We need the upright wall that carries the suction pump under a small air station's deck. Measure x rearward from the deck's front post, and heights from the pump's axis.

- Deck: underside 12.5 mm above the axis, 5 mm thick, with two slots 10.6 by 3.6 mm centred at x = 17 and 49.
- Foot: top face 12.5 mm below the axis, reaching back to x = 8.
- Cross wall: 3 mm thick, meets the face away from the pump at x = 5 to 8.
- Pump: head 24 mm in diameter from x = 10.5 to 30.5, then a 21 mm motor to x = 52.5. The motor lies against the wall. A 4 mm nozzle at x = 27 points through the wall.
- A cable tie, 2.5 by 1 mm, goes round the motor at x = 41.5.

The pump weighs 40 g and vibrates. Stay between x = 4.5, where the post's washer under the deck ends, and 64. Indoor use, 20 a year.

The pump weighs only 0.4 N, so this wall is mostly a locator. I laser-cut it from 3 mm acrylic, which fits the 3.6 mm deck slots and needs no tooling.

It is 25 mm high, the full gap between foot and deck, and runs from x = 5 to 58. Two tabs, 10 by 5 mm, reach through the deck to its top face. They are loose in their slots, so solvent cement on their shoulders holds the wall to the deck, and the cross wall is cemented to its face. I anneal the cut sheet first, since the cement can craze laser-cut edges.

The pump's head is 1.5 mm larger in radius than its motor. With the motor flat on the wall, the head needs an opening 11.6 mm high. I cut a window 12.2 mm high and 21.2 mm long, so the head nests with 0.6 mm of play at each end and cannot creep lengthwise. The side nozzle passes through the same window.

Two slots, 3.2 by 3 mm, start 7 mm above and below the axis and take the tie at the motor's middle. Each leaves 2.5 mm of sheet to the edge. The lower rear corner is rounded to 5 mm.

CAD program (FreeCAD, mm):

```python
"""Right cheek."""

import FreeCAD as App
import Part
from FreeCAD import Vector
from math import sqrt

SHEET, DECK_T, PLAY = 3, 5, 0.6  # clear acrylic, and the play of a tab in its slot
DECK_TOP = 46
DECK_Z = DECK_TOP - DECK_T
FOOT_T = 5
FOOT_PLIES = 3
TIE_T = 1
TIE_SLOT = (3.2, 3)
FOOT_TOP = TIE_T + FOOT_PLIES * FOOT_T
CHEEK_FROM, CHEEK_TO, TAB_L, TAB_XS, PUMP_TIE_SPAN = 5, 58, 10, (17, 49), 14
PUMP_D = 24
PUMP_HEAD_L = 20
MOTOR_D = 21
PUMP_TIE_X = 31
DRAW_PUMP_AT = (10.5, -13)
WALL_H = DECK_Z - FOOT_TOP


def block(x, y, length, width):
    """A block as thick as the sheet, centred on x, y."""
    return Part.makeBox(length, width, SHEET, Vector(x - length / 2, y - width / 2, 0))


def make_cheek(pump_x):
    """y = 0 is the pump's axis. The pump's head nests in the window, and its tie runs through the two slots."""
    window = 2 * sqrt((PUMP_D / 2) ** 2 - (MOTOR_D / 2) ** 2) + PLAY

    plate = block((CHEEK_FROM + CHEEK_TO) / 2, 0, CHEEK_TO - CHEEK_FROM, WALL_H)
    corner = Vector(CHEEK_TO, -WALL_H / 2, SHEET / 2)
    plate = plate.makeFillet(5, [e for e in plate.Edges if e.CenterOfMass.distanceToPoint(corner) < 1e-4])

    tabs = [block(x, (WALL_H + DECK_T) / 2, TAB_L, DECK_T) for x in TAB_XS]
    plate = plate.multiFuse(tabs).removeSplitter()

    opening = block(pump_x + PUMP_HEAD_L / 2, 0, PUMP_HEAD_L + 2 * PLAY, window)
    upright = [e for e in opening.Edges if e.BoundBox.ZLength > SHEET / 2]
    plate = plate.cut(opening.makeFillet(0.3, upright))

    for side in (1, -1):
        plate = plate.cut(block(pump_x + PUMP_TIE_X, side * (PUMP_TIE_SPAN + TIE_SLOT[1]) / 2, *TIE_SLOT))
    return plate


cheek = make_cheek(DRAW_PUMP_AT[0])

result = cheek
Part.show(result)
```
